Job: cover the left half of a robot's upper arm, from the shoulder seam to round the end of the elbow.

Datum: elbow axis; x towards the shoulder, radii from the arm's long axis.
- Shoulder housing: radius 79, ends at x 592 and stands still while this skin turns.
- Ribs: radius 76.0 at x 579, with M3 threads at ±22.5° and ±67.5° from the side; radius 71.7 at x 135, at ±26° and ±67.5°.
- Valves reach a radius of 71.2 between x 184 and 424.
- Bent webs over and under the frame reach a radius of 71.9 at the middle plane, between x 190 and 520.
- The frame's end is rounded to 44 about the elbow axis, with its outer face 48 to the left.
- The elbow's cover passes 78 from the elbow axis.
- The right half meets on the middle plane and is screwed to tabs bonded inside this one.

It is pushed by hand, painted, and used indoors. Steel moulds are ruled out; 10 a year.

I form this half from 4 mm ABS sheet, which stretches to about 1.6 times its area and so ends about 2.5 mm thick: a long, shallow trough with a quarter of a ball at its end, widest along the seam, so it comes off a simple tool.

The elbow end sets the small radius. The dome's centre lies 2 mm from the elbow axis, on the shoulder's side, and the frame's corner is 66.5 mm from it. With 2 mm of air and the wall, the dome gets 71 mm, inside the 78 mm that the elbow's cover leaves. At the shoulder the radius is 79 mm to match the housing. Between them the skin tapers gently and clears the valves by about 2 mm and the webs by 1.4 mm.

It starts at x 589, which leaves a 3 mm ring seam where the arm turns. Its inside is about 0.4 mm larger than the ribs, as formed walls vary.

Eight drilled holes of 3.4 mm take the rib screws. The long edge needs no holes, because the tabs are bonded in.

The model, in CadQuery:

```python
"""Left arm shell. Here x runs from the shoulder toward the elbow, whose axis lies at x 660, so the brief's x is 660 less this one; y points to the left, z up. The right half is parted across the elbow's flange: with the elbow in place, its long piece swings out at the rear and is drawn back."""

from math import cos, radians, sin
import cadquery as cq

ARM_LENGTH = 660
SKIN = 2.5
ARM_R, ARM_SEAM, DOME_R = 79, 68, 71
ARM_SHAPE = [(ARM_SEAM + 3, ARM_R), (260, 78.3), (420, 76.7), (550, 74.3), (ARM_LENGTH, DOME_R)]  # along, radius
REAR_RIB = 81
BULKHEAD = 525
CLEAR = {3: 3.4, 4: 4.5, 5: 5.5, 6: 6.6, 8: 9, 10: 11}


def polar(r, angle):
    return r * cos(radians(angle)), r * sin(radians(angle))


SEAM = 0.4  # half the gap between two half shells
FORMED_OVER = 0.35
SHELL_SCREW_ANGLES = (67.5, 22.5, -22.5, -67.5)  # from the side
BULKHEAD_ANGLES = (67.5, 26, -26, -67.5)
DOME_X = ARM_LENGTH - 2


def arm_radius(x):
    (x0, r0), (x1, r1) = next(pair for pair in zip(ARM_SHAPE, ARM_SHAPE[1:]) if x <= pair[1][0])
    return r0 + (r1 - r0) * (x - x0) / (x1 - x0)


def arm_body(inset):
    centre, r = DOME_X, DOME_R - inset

    def dome(angle):
        x, z = polar(r, angle)
        return centre + x, z

    rows = [(x, radius - inset) for x, radius in ARM_SHAPE[:-1]]
    return (
        cq.Workplane("XZ")
        .polyline([(ARM_SEAM - 9, 0), (ARM_SEAM - 9, rows[0][1]), *rows[1:], dome(88.3)])
        .threePointArc(dome(88.3 / 2), (centre + r, 0))
        .close()
        .revolve(360, (0, 0, 0), (1, 0, 0))
    )


start = ARM_SHAPE[0][0]
stop = ARM_LENGTH + DOME_R

half = cq.Workplane("XY", origin=(start, SEAM, -200)).box(stop - start, 200 - SEAM, 400, centered=False)
shell = arm_body(0).cut(arm_body(SKIN)).intersect(half)

for x, angles in ((REAR_RIB, SHELL_SCREW_ANGLES), (BULKHEAD, BULKHEAD_ANGLES)):
    for angle in angles:
        place = cq.Plane(
            origin=(x, *polar(arm_radius(x) + FORMED_OVER, angle)),
            xDir=(1, 0, 0),
            normal=(0, *polar(1, angle)),
        )
        shell = shell.cut(cq.Workplane(place).circle(CLEAR[3] / 2).extrude(-5))

result = shell
```
